- Passes an engine gear's torque to a compressor's crankshaft: 150 N m peak, 3,000 rpm, in oil mist.
- Datum: the mounting face on the shaft axis; distances run rearward from it; mm.
- Gear: hollow, bore 50, with 23 external stub teeth, module 3, 20°, profile shift 0.5. Its teeth reach to 18.
- Shaft: a 1:10 taper, 28 across at 24 and 30.4 at 48. The key is 6 wide and 14 long, centred at 34, with its top 17 from the axis.
- Shaft thread M20 × 1.5, from 3 in front of the datum to 20 behind it; the nut is 22 high with a flange of 42.8.
- Room: 108 across, back to 54.
- Yearly need: 20,000.

The gear surrounds the nut, so the coupling is a cup with inner teeth and the nut inside it. Teeth and taper both need hard faces over a tough core: 16MnCr5, forged as a cup, turned, broached, case hardened, and ground in the taper.

The teeth run from 3 to 19 behind the datum. Behind them a groove 3 wide gives the broach's chips room, since the cup's floor closes the end. Outside the tooth roots 5.5 of wall remains, for 89 overall.

On the 69 pitch circle the gear's teeth are 3 × (π/2 + 2 × 0.5 × tan 20°) = 5.80 thick. The spaces between the cup's teeth are 5.94 wide there, which leaves 0.14 of play. With each flank 0.15 further in they would be only 5.64 wide, 0.16 too tight for the gear to enter.

The hub bore runs from 22 to 44. It starts 2 ahead of the shaft's taper and ends 4 short of its large end, so the nut pulls it tight and not against a shoulder. At 14.5 mean radius, 150 N m is 10.3 kN; with friction of 0.12 the nut must pull about 15 kN. The keyway leaves 0.3 above the key, which therefore cannot lift the hub off its taper.

CAD program (CadQuery, mm):

```python
"""Drive coupling. x runs rearward along the shaft's axis; the mounting face is at x = -162."""

import cadquery as cq

TAPER_X = -138
TAPER_D = 28
TAPER = 0.1
KEY_W = 6
KEYWAY_TOP = 17.3
CUP_D, CUP_X, CUP_FLOOR, CUP_BACK, HUB_D, HUB_X = 89, -159, -140, -131, 52, -118
TEETH, TIP_R, ROOT_R, CHIP_ROOM = 23, 33.5, 39, 3


def taper_r(x):
    return (TAPER_D + (x - TAPER_X) * TAPER) / 2


def spline_opening():
    """The toothed opening that takes the engine's drive gear: module 3, 20 degrees, shift 0.5, stub teeth."""
    depth = CUP_FLOOR - CUP_X
    mid_r = (TIP_R + ROOT_R) / 2
    gap = (
        cq.Workplane("YZ", origin=(CUP_X, 0, 0))
        .moveTo(TIP_R - 1, 3.35)
        .threePointArc((mid_r, 2.35), (ROOT_R, 0.95))
        .lineTo(ROOT_R, -0.95)
        .threePointArc((mid_r, -2.35), (TIP_R - 1, -3.35))
        .close()
        .extrude(depth)
        .edges("|X and >Y")
        .fillet(0.8)
    )
    opening = cq.Workplane("YZ", origin=(CUP_X, 0, 0)).circle(TIP_R).extrude(depth)
    for i in range(TEETH):
        opening = opening.union(gap.rotate((0, 0, 0), (1, 0, 0), 90 + i * 360 / TEETH))
    return opening


CUP = [(HUB_X, HUB_D / 2 - 1), (HUB_X - 1, HUB_D / 2), (CUP_BACK + 4, HUB_D / 2), (CUP_BACK, HUB_D / 2 + 4),
       (CUP_BACK, CUP_D / 2 - 1), (CUP_BACK - 1, CUP_D / 2)]

coupling = (
    cq.Workplane("XY")
    .polyline([(HUB_X, taper_r(HUB_X)), *CUP, (CUP_X, CUP_D / 2), (CUP_X, TIP_R - 1),
               (CUP_FLOOR, TIP_R - 1), (CUP_FLOOR, taper_r(CUP_FLOOR))])
    .close()
    .revolve(360, (0, 0, 0), (1, 0, 0))
)

# room for the broach's chips
chip_room = (
    cq.Workplane("YZ", origin=(CUP_FLOOR - CHIP_ROOM, 0, 0))
    .circle((2 * ROOT_R + 1) / 2)
    .extrude(CHIP_ROOM)
)
keyway = cq.Workplane("XY", origin=(CUP_FLOOR, 0, 0)).box(
    HUB_X - CUP_FLOOR, KEYWAY_TOP, KEY_W, centered=(False, False, True)
)

result = coupling.cut(chip_room).cut(spline_opening()).cut(keyway)
```
